Design the visible frame round the door of a flush panelboard. It hides the gap between cabinet and wall, and carries the door.

Measure from the middle of the front, with z = 0 at the cabinet's front face, 375 x 790 mm, on which the frame rests. The wall's surface lies at z = -3.5, and the outer edge must close on it all round. Nothing may stand more than 10 mm in front of the wall, and the front may be 460 x 920 mm at most.

The door is 246 x 638 x 1.5 mm and shuts flush in the frame. Its ledge is made of strips joined to the frame's back, with flanges from x = 119.5 to 138 and from y = 315.5 to 334. Two hinge barrels, 51 mm long and 5.6 mm across, have their axis at x = 126, z = 1.6, with centres at y = ±236.

Indoors, wiped and touched by hand; 2,000 a year.

One sheet has to rest on the cabinet and yet touch a wall 3.5 mm further back. So the rim slopes: over its outer 17 mm it drops by 3.5 mm. The slope runs round four corners of 10 mm radius without a joint, which a bending brake can't fold. I therefore laser cut the blank and press it, in DC01, a soft steel that forms well. Powder coating finishes it.

At 410 x 825 mm it laps the cabinet by 17.5 mm on every side, and the flat inside the slope, 376 x 791 mm, just covers the cabinet's face.

The opening of 248 x 640 mm leaves 1 mm round the door. It also leaves 14 mm of each ledge strip behind the sheet for spot welds. At 1.5 mm the sheet is as thick as the door, so the two lie flush.

Two notches, 54 mm long, clear the hinge barrels by 1.5 mm at each end and 0.5 mm at the side.

The part in build123d (millimetres):

```python
"""Trim. The back of its flat lies on z = 0; the rim is bevelled toward the wall."""

from build123d import *

SHEET = 1.5
SIDES = (-1, 1)
TRIM_W, TRIM_L, TRIM_CORNER = 410, 825, 10
BEVEL_W, BEVEL_DROP = 17, 3.5
OPENING_W, OPENING_L, OPENING_CORNER = 248, 640, 2
HINGE_X, HINGE_Y, HINGE_L = 126, 236, 51
HINGE_BORE = 3.2
LEAF_T = 1.2
HINGE_NOTCH = HINGE_L + 3


def rect(x0, x1, y0, y1, r=0):
    with BuildSketch() as sketch:
        with Locations(((x0 + x1) / 2, (y0 + y1) / 2)):
            Rectangle(abs(x1 - x0), abs(y1 - y0))
        if r:
            fillet(sketch.vertices(), r)
    return sketch.sketch


def patch(wide, long, at=(0, 0), r=0):
    return rect(at[0] - wide / 2, at[0] + wide / 2, at[1] - long / 2, at[1] + long / 2, r)


def prism(sketch, start, end, plane=Plane.XY):
    """A sketch on a plane, extruded between two offsets from it."""
    with BuildPart() as part:
        with BuildSketch(plane.offset(start)):
            add(sketch)
        extrude(amount=end - start)
    return part.part


def trim_bevel(z):
    """What lies between the trim's rim and a flat at z."""
    with BuildPart() as bevel:
        with BuildSketch(Plane.XY.offset(z - BEVEL_DROP)):
            RectangleRounded(TRIM_W, TRIM_L, TRIM_CORNER)
        with BuildSketch(Plane.XY.offset(z)):
            RectangleRounded(TRIM_W - 2 * BEVEL_W, TRIM_L - 2 * BEVEL_W, 3)
        loft(ruled=True)
    return bevel.part


with BuildPart() as trim:
    add(prism(patch(TRIM_W, TRIM_L, r=TRIM_CORNER), -BEVEL_DROP, SHEET - BEVEL_DROP))
    add(trim_bevel(SHEET))
    add(trim_bevel(0), mode=Mode.SUBTRACT)
    with BuildSketch():
        RectangleRounded(OPENING_W, OPENING_L, OPENING_CORNER)
        with Locations(*[(HINGE_X, j * HINGE_Y) for j in SIDES]):
            Rectangle(HINGE_BORE + 2 * LEAF_T + 1, HINGE_NOTCH)
    extrude(amount=SHEET, mode=Mode.SUBTRACT)

result = trim.part
```
